Needed: the driving pulley of a robot's elbow belt.

- Shaft: 19 mm, projecting 27 mm from the motor's flange, with a 6 mm key from 6 to 25 mm.
- Belt: HTD, 5 mm pitch, 14 mm wide, centred 19.5 mm from the flange.
- Driven pulley: 50 teeth, with a rim on its outer side only. The motor must turn 1.25 times as fast.
- A 6 mm plate lies on the flange face, with a 70 mm hole round the shaft. The motor's pilot fills that hole to 3 mm above the flange face.
- Peak torque 7.6 Nm, often reversing; up to 5,000 rpm.
- The pulley must not creep along the shaft, and must come off for service.
- It runs dry, under a closed cover. Low inertia is welcome. 400 a year.

A ratio of 1.25 to a 50-tooth wheel means 40 teeth. The belt's pull is then 7.6 Nm / 31.8 mm = 240 N.

I turn the pulley from 7075-T6, which keeps its inertia low, then broach the keyway and mill the grooves. The key presses on the bore with 800 N over about 2.5 × 19 mm, or 17 N/mm², so aluminium is strong enough.

The toothed part is 15 mm wide for the 14 mm belt. One rim, 68 mm in diameter and 1 mm thick, guides the belt on the motor side; the driven pulley's rim guards the other.

A hub 36 mm in diameter and 7.5 mm long reaches down into the plate's hole. It holds two M4 set screws a quarter turn apart, one over the key and one on the round shaft. There they stop creep and cut no tooth.

The model, in FreeCAD:

```python
"""Arm motor pulley. z = 0 is the hub's end, 3.5 mm from the motor's flange; z points away from the motor."""

import math
import FreeCAD as App
import Part
from FreeCAD import Vector

LEAD = 0.5  # lead-in chamfers
BELT_PITCH = 5
GROOVE_DEPTH, GROOVE_R, GROOVE_TIP_R = 2.16, 1.65, 0.5  # HTD 5M pulley groove
ORIGIN, Z = Vector(0, 0, 0), Vector(0, 0, 1)


def groove_centres(tip):
    """The centres of a pulley groove's floor, and of the round that leads from it into the tooth tip on +y."""
    floor, corner = tip - GROOVE_DEPTH + GROOVE_R, tip - 0.95 * GROOVE_TIP_R
    x = (corner ** 2 + floor ** 2 - (GROOVE_R + GROOVE_TIP_R) ** 2) / (2 * floor)
    return Vector(floor, 0, 0), Vector(x, math.sqrt(corner ** 2 - x ** 2), 0)


def groove(tip):
    floor, corner = groove_centres(tip)
    inward, outward = (floor - corner).normalize(), Vector(corner).normalize()
    middle = (outward + inward).normalize()
    upper = [corner + v * GROOVE_TIP_R for v in (outward, middle, inward)]
    lower = [Vector(p.x, -p.y, 0) for p in upper[::-1]]
    bends = [
        Part.Arc(*upper),
        Part.Arc(upper[-1], Vector(tip - GROOVE_DEPTH, 0, 0), lower[0]),
        Part.Arc(*lower),
        Part.Arc(lower[-1], Vector(tip + 1, 0, 0), upper[0]),
    ]
    return Part.Face(Part.Wire([bend.toShape() for bend in bends]))


KEY = 6
KEY_TOP = 12.3  # DIN 6885: width and top of the keyway
PULLEY_RIM = 1
RIM_LEAD = 0.3

teeth, bore, width, screw = 40, 19, 15, 4
hub, hub_length = 36, 7.5

tip_radius = round(teeth * BELT_PITCH / math.tau - 0.57, 2)
rim_radius = round(2 * tip_radius + 5) / 2
tooth_start = hub_length + PULLEY_RIM
length = tooth_start + width

# The (radius, z) corners, with every edge that stands out chamfered
contour = [
    (hub / 2 - LEAD, 0),
    (hub / 2, LEAD),
    (hub / 2, hub_length),
    (rim_radius - RIM_LEAD, hub_length),
    (rim_radius, hub_length + RIM_LEAD),
    (rim_radius, tooth_start - RIM_LEAD),
    (rim_radius - RIM_LEAD, tooth_start),
    (tip_radius, tooth_start),
    (tip_radius, length - LEAD),
    (tip_radius - LEAD, length),
    (bore / 2 + LEAD, length),
    (bore / 2, length - LEAD),
    (bore / 2, LEAD),
    (bore / 2 + LEAD, 0),
]
profile = Part.makePolygon([Vector(r, 0, z) for r, z in contour + contour[:1]])
part = Part.Face(profile).revolve(ORIGIN, Z, 360)

# Set screws lie in the hub, one of them over the key
for direction in (Vector(1, 0, 0), Vector(0, 1, 0)):
    part = part.cut(Part.makeCylinder(screw / 2, hub / 2 + 1, Vector(0, 0, hub_length / 2), direction))

# HTD 5M grooves, the first on x
first = groove(tip_radius).translated(Vector(0, 0, tooth_start)).extrude(Vector(0, 0, width))
part = part.cut([first.rotated(ORIGIN, Z, 360 * k / teeth) for k in range(teeth)])

# Keyway
part = part.cut(Part.makeBox(KEY_TOP, KEY, length, Vector(0, -KEY / 2, 0)))

result = part
Part.show(result)
```
